A knife unit of about 5 kg rides on a stainless plate, 6 mm thick and 105 mm wide, that slopes down toward the operator at 14°. The plate overhangs the plumb front wall of its support by 67 mm, and wall and underside meet at 76°. Screw holes go right through the overhang: two M4 at 18 mm and two M5 at 36 mm from the plate's front edge, up to 26 mm off its middle. Fat spray from below would creep into their threads, and nobody could clean them. The part shuts that underside off, has to be easy to wipe, and also takes a knock from a hand. Nothing else lies close beneath. 150 a year.

The open threads need a closed pocket under them, so I fold a shallow tray from 1.5 mm 304 and weld it to the plate's underside. The plate is strong enough alone, so thin sheet will do.

The tray's floor lies parallel to the plate, 22 mm below it. Two sides stand square to the floor, 104 mm apart outside, just within the plate's 105. The front is bent only 76°, so it leans out and meets the plate close to its front edge, and no ledge is left to hold fat. If the sides ended where the floor does, both front corners would stand open by 1.5 mm, as much as the sheet is thick, from the floor up to the plate, and spray would still get at the threads. So the sides run on 1.3 mm toward the front wall, and the edges meet within 0.3 mm. Only at the foot of each corner, where the bends end, a hole of about 2 mm is left. Both corners are welded shut with filler, from that hole up to the plate, and ground smooth.

There is no rear wall, because the support's front wall closes that end. The sides are cut at 14° there to follow it, with a gap of 0.4 mm at the floor's underside and 1.1 mm along the sides that has to be sealed, or fat could still creep in. The model has no seal there yet. Three bends and a laser-cut blank need no special tool.

The part in CadQuery (millimetres):

```python
"""Saddle nose. The origin is the middle of the knife's blade; y runs up the plate's slope, z square to the plate.
The plate's underside lies at z = -34, its front edge at y = -161."""

import math
import cadquery as cq

SKIN = 1.5
ARM_FRONT = -337
HEAD_AT, HEAD_TILT = (0, -254, 1009), 14
HOOD_HALF = 52
SADDLE_Y = (-161, -40)
SLIDE_LOW = -28
SADDLE_T = 6


def on_bend(u, v, radius, angle):
    """A point on a bend about (u, v), at an angle from straight down."""
    a = math.radians(angle)
    return u + radius * math.sin(a), v - radius * math.cos(a)


def make_saddle_nose():
    low, top, half, tilt = -56, SLIDE_LOW - SADDLE_T, HOOD_HALF - 2 * SKIN, math.radians(HEAD_TILT)
    front, lean, height = SADDLE_Y[0] + 7, math.tan(tilt), top - low - 2 * SKIN
    rear = (ARM_FRONT - 0.4 - HEAD_AT[1]) / math.cos(tilt) + low * lean
    reach = (SKIN - 0.2) / math.cos(tilt)  # the sides run on past the floor, to meet the front wall corner to corner, for welding
    hinge, outer = low + 2 * SKIN, 2 * SKIN

    # half the floor, with the bend along its side
    floor = (
        cq.Workplane("XZ", origin=(0, front, 0))
        .moveTo(0, low)
        .lineTo(half, low)
        .threePointArc(on_bend(half, hinge, outer, 45), (half + outer, hinge))
        .lineTo(half + SKIN, hinge)
        .threePointArc(on_bend(half, hinge, SKIN, 45), (half, low + SKIN))
        .lineTo(0, low + SKIN)
        .close()
        .extrude(front - rear)
    )
    side = (
        cq.Workplane("YZ", origin=(half + SKIN, 0, 0))
        .polyline([
            (front - reach, hinge),
            (rear, hinge),
            (rear + lean * height, top),
            (front - reach - lean * height, top),
        ])
        .close()
        .extrude(SKIN)
    )
    tray = floor.union(side).mirror("YZ", union=True)

    # the front wall leans forward by the head's tilt
    angle = 90 - HEAD_TILT
    foot_out = on_bend(front, hinge, outer, -angle)
    foot_in = on_bend(front, hinge, SKIN, -angle)
    bend = (
        cq.Workplane("YZ")
        .moveTo(front, low)
        .threePointArc(on_bend(front, hinge, outer, -angle / 2), foot_out)
        .lineTo(*foot_in)
        .threePointArc(on_bend(front, hinge, SKIN, -angle / 2), (front, low + SKIN))
        .close()
        .extrude(half, both=True)
    )
    dy, dz = -(height + 0.8) * math.sin(tilt), (height + 0.8) * math.cos(tilt)
    wall = (
        cq.Workplane("YZ")
        .polyline([
            foot_out,
            foot_in,
            (foot_in[0] + dy, foot_in[1] + dz),
            (foot_out[0] + dy, foot_out[1] + dz),
        ])
        .close()
        .extrude(half + SKIN - 0.2, both=True)
    )
    return tray.union(bend).union(wall)


result = make_saddle_nose()
```
